A valve's stem turns, but its sealing disc must not; this part joins them, 20,000 times a year. Heights are from the back of the disc's holder. The stem's foot has a 6 mm pivot 0.5 mm high under a 15.7 mm head, whose edge is 2 mm above the foot and leads into a 45° cone. A DIN 7993 B16 snap ring, of 1.6 mm wire for a 16 mm bore, has to keep the head in with 0.3 to 0.5 mm of play. Below lie the holder (3 mm thick, 12.1 mm hole), a rubber disc (5 mm thick, 11 mm bore), a washer (8.7 mm bore, 1.65 mm thick) and a 5/16-18 lock nut 8.7 mm high. The washer should sink 0.8 mm into the rubber and no further. With the valve open, a 29 mm recess closes over the part, its ceiling at +10.4 mm. Thrust reaches 2 kN, in cold water.

One end is a cup for the stem's head, the other a clamp for the disc. Both are turned from C360 brass hexagon bar, 21 mm across flats, so a spanner can hold the part while the lock nut is tightened. The hexagon is 8.5 mm high and stays clear of the recess.

The cup is 16 mm wide over a 2.5 mm floor, which has the solid collar behind it where the pivot presses. A half-round groove, 17.6 mm across, holds the snap ring and leaves 1.7 mm of wall at the flats. The head's cone wedges the ring outward into the groove when the stem pulls.

Below the shoulder a 12 mm collar fills the holder's hole and stretches the rubber's bore. It is 7.2 mm long against 8 mm of holder and disc, so the washer stops on it after sinking 0.8 mm. The collar's end is tapered to enter the rubber. An 8.5 mm step centres the washer, and a relief leads to the thread.

The model, in CadQuery:

```python
"""Swivel stud. z = 0 on the shoulder. A spanner holds its hexagon while the disc nut is turned."""

from math import radians, sqrt, tan
import cadquery as cq

INCH = 25.4
BREAK = 0.3
LEAD_IN = 1
TIP_D = 5 / 16 * INCH
TIP_CHAMFER = 0.9
TIP_RELIEF_D, TIP_RELIEF_L = 6.1, 2.15
HEAD_D, HEAD_H = 15.7, 2
DISC_T = 5
WASHER_SQUEEZE = 0.8
HOLDER_T = 3
COLLAR_D, COLLAR_LEAD_IN, STUD_L = 12, 0.7, 19.5
WASHER_SEAT_D, WASHER_SEAT_L = 8.5, 1.3  # centres the washer
SWIVEL_AF, SWIVEL_FACE_D, SWIVEL_H, SWIVEL_FLOOR, SWIVEL_PLAY = 21, 20.5, 8.5, 2.5, 0.35
CUP_D = 16
WIRE = 1.6
RING_GROOVE_D = 17.6
RING_GROOVE_R = 0.9
NUT_CHAMFER = 30
COLLAR_L = HOLDER_T + DISC_T - WASHER_SQUEEZE
STUD_THREAD = -COLLAR_L - WASHER_SEAT_L - TIP_RELIEF_L
RING_Z = SWIVEL_FLOOR + HEAD_H + SWIVEL_PLAY + WIRE / sqrt(2) - (CUP_D - HEAD_D) / 2


def slope(angle):
    return tan(radians(angle))


def turned(*corners):
    """The solid that an outline of (radius, z) sweeps about z."""
    return cq.Workplane("XZ").polyline(corners).close().revolve(360, (0, 0, 0), (0, 1, 0))


def corner_chamfer(flats, face_d, angle):
    """The ring that is turned off a hexagon's corners above z = 0."""
    reach = flats / sqrt(3) + 1
    return turned((face_d / 2, 0), (reach, 0), (reach, (reach - face_d / 2) * slope(angle)))


def hexagon(flats, height, face_d, angle):
    ring = corner_chamfer(flats, face_d, angle)
    return (
        cq.Workplane("XY")
        .polygon(6, 2 * flats / sqrt(3))
        .extrude(height)
        .cut(ring)
        .cut(ring.mirror("XY").translate((0, 0, height)))
    )


cup, collar, seat, tip = CUP_D / 2, COLLAR_D / 2, WASHER_SEAT_D / 2, TIP_D / 2
relief = STUD_THREAD + TIP_RELIEF_L

# Collar with its lead-in for the disc, washer seat, relief and thread
shank = turned(
    (0, 0), (collar, 0), (collar, 2 * COLLAR_LEAD_IN - COLLAR_L), (collar - COLLAR_LEAD_IN, -COLLAR_L), (seat, -COLLAR_L),
    (seat, relief), (TIP_RELIEF_D / 2, relief), (TIP_RELIEF_D / 2, STUD_THREAD), (tip, STUD_THREAD),
    (tip, TIP_CHAMFER - STUD_L), (tip - TIP_CHAMFER, -STUD_L), (0, -STUD_L),
)

# Cup for the stem's head, and the ring's groove
cup_bore = turned((0, SWIVEL_FLOOR), (cup, SWIVEL_FLOOR), (cup, SWIVEL_H - LEAD_IN), (cup + BREAK, SWIVEL_H), (0, SWIVEL_H))
ring_groove = (
    cq.Workplane("XZ")
    .moveTo(RING_GROOVE_D / 2 - RING_GROOVE_R, RING_Z)
    .circle(RING_GROOVE_R)
    .revolve(360, (0, 0, 0), (0, 1, 0))
)

result = (
    hexagon(SWIVEL_AF, SWIVEL_H, SWIVEL_FACE_D, NUT_CHAMFER)
    .union(shank)
    .cut(cup_bore)
    .cut(ring_groove)
)
```
